On top of a pool cleaner's fixed barrel, this piece lets the hose's tube turn, seals it to a sleeve in the barrel, and holds an inner pipe in the middle. Taking the barrel's top face as datum, the sleeve stands in the barrel's 53 mm bore and ends 0.6 mm below it, and an O-ring of 45 x 2.5 mm lies in the sleeve's 49 mm gland down to 3.7 mm below the datum, over a 45.4 mm bore; the turning tube, 40 mm outside and 35.2 mm inside, ends 8.5 mm below on a washer 1.5 mm thick, and its flange starts 3.4 mm above; the fixed pipe, 29.9 mm across and 30.2 mm over the fins at its upper end, which this piece must slip over, has a 33.2 mm collar whose top is 15.5 mm below and pushes up with 43 N. Suction presses the tube down with 33 N, knocks push it sideways with about 200 N, and water must pass up round the pipe; a nut leaves 59 mm of room above the barrel, the water is chlorinated, and 50,000 are needed a year.

It is a stepped cup, injection moulded in PP, which stands chlorine and lets the tube turn in it.

The nose is 45 mm across, so the 2.5 mm O-ring has 2 mm of room and is squeezed by a fifth. A flange of 56.4 x 2.4 mm rests on the barrel. The mould parts under the flange, which keeps a parting line off the sealing face.

The socket has 0.25 mm of play round the tube. Over about 9 mm of contact, 200 N press with 200 / (40 x 9) = 0.6 MPa. Its floor is 2.4 mm thick, carries the washer, and has a 34.6 mm bore, wider than the pipe so that water can pass.

Six ribs, 1.8 mm wide, reach in to about 30.7 mm and centre the pipe. They overlap its collar by 1.2 mm: 43 N on 6 x 1.8 x 1.2 mm is 3.3 MPa. Water passes between them.

The part in FreeCAD (millimetres):

```python
"""Swivel seat. z runs up the tube's axis, and the barrel's top face is at z = 219 (NECK_TOP)."""

import FreeCAD as App
import Part
from FreeCAD import Vector

DRAFT = 0.015  # mm a mm on walls along a mould's pull
NECK_TOP = 219
RIB = 1.8
NOSE_R = 22.5
PIPE_COLLAR_Z = 203.5
PIPE_FIN_R = 15.1
SEAT_Z, SEAT_WALL, SEAT_BORE_R, SEAT_FLANGE_R = 206.6, 2.4, 17.3, 28.2
SEAT_RIBS, SEAT_RIB_R, SEAT_RIB_Z = 6, PIPE_FIN_R + 0.2, PIPE_COLLAR_Z + 0.5
SWIVEL_PLAY = 0.25
WASHER_Z = SEAT_Z + SEAT_WALL  # suction presses the tube's end on the thrust washer with 33 N, for 0.06 N m of drag
TUBE_R = 20


def figure(*points):
    """A closed face in the XZ plane, with a corner at each point."""
    corners = [Vector(x, 0, z) for x, z in points]
    return Part.Face(Part.makePolygon(corners + corners[:1]))


socket, top = TUBE_R + SWIVEL_PLAY, NECK_TOP + SEAT_WALL

rib = figure((SEAT_RIB_R + 0.1, SEAT_RIB_Z), (SEAT_BORE_R + 1, SEAT_RIB_Z), (NOSE_R - 2, SEAT_Z + 0.5), (NOSE_R - 2, WASHER_Z), (SEAT_RIB_R, WASHER_Z))
rib.translate(Vector(0, -RIB, 0))
rib = rib.extrude(Vector(0, 2 * RIB, 0))
foot = RIB / 2
head = foot + DRAFT * (WASHER_Z - SEAT_RIB_Z)
flanks = Part.Face(Part.makePolygon([
    Vector(0, -foot, SEAT_RIB_Z),
    Vector(0, foot, SEAT_RIB_Z),
    Vector(0, head, WASHER_Z),
    Vector(0, -head, WASHER_Z),
    Vector(0, -foot, SEAT_RIB_Z),
])).extrude(Vector(NOSE_R, 0, 0))
rib = rib.common(flanks)

seat = figure((SEAT_BORE_R + 0.1, SEAT_Z), (NOSE_R - 0.8, SEAT_Z), (NOSE_R - 0.1, SEAT_Z + 2), (NOSE_R, NECK_TOP), (SEAT_FLANGE_R, NECK_TOP), (SEAT_FLANGE_R - 0.1, top),
              (socket + 0.7, top), (socket + 0.07, top - 1), (socket - 0.07, WASHER_Z), (SEAT_BORE_R, WASHER_Z))
seat = seat.revolve(Vector(0, 0, 0), Vector(0, 0, 1), 360)
# The ribs centre the inner pipe and stop its collar; water passes between them
ribs = [rib.rotated(Vector(0, 0, 0), Vector(0, 0, 1), i * 360 / SEAT_RIBS) for i in range(SEAT_RIBS)]
seat = seat.multiFuse(ribs).removeSplitter()

result = seat
Part.show(result)
```
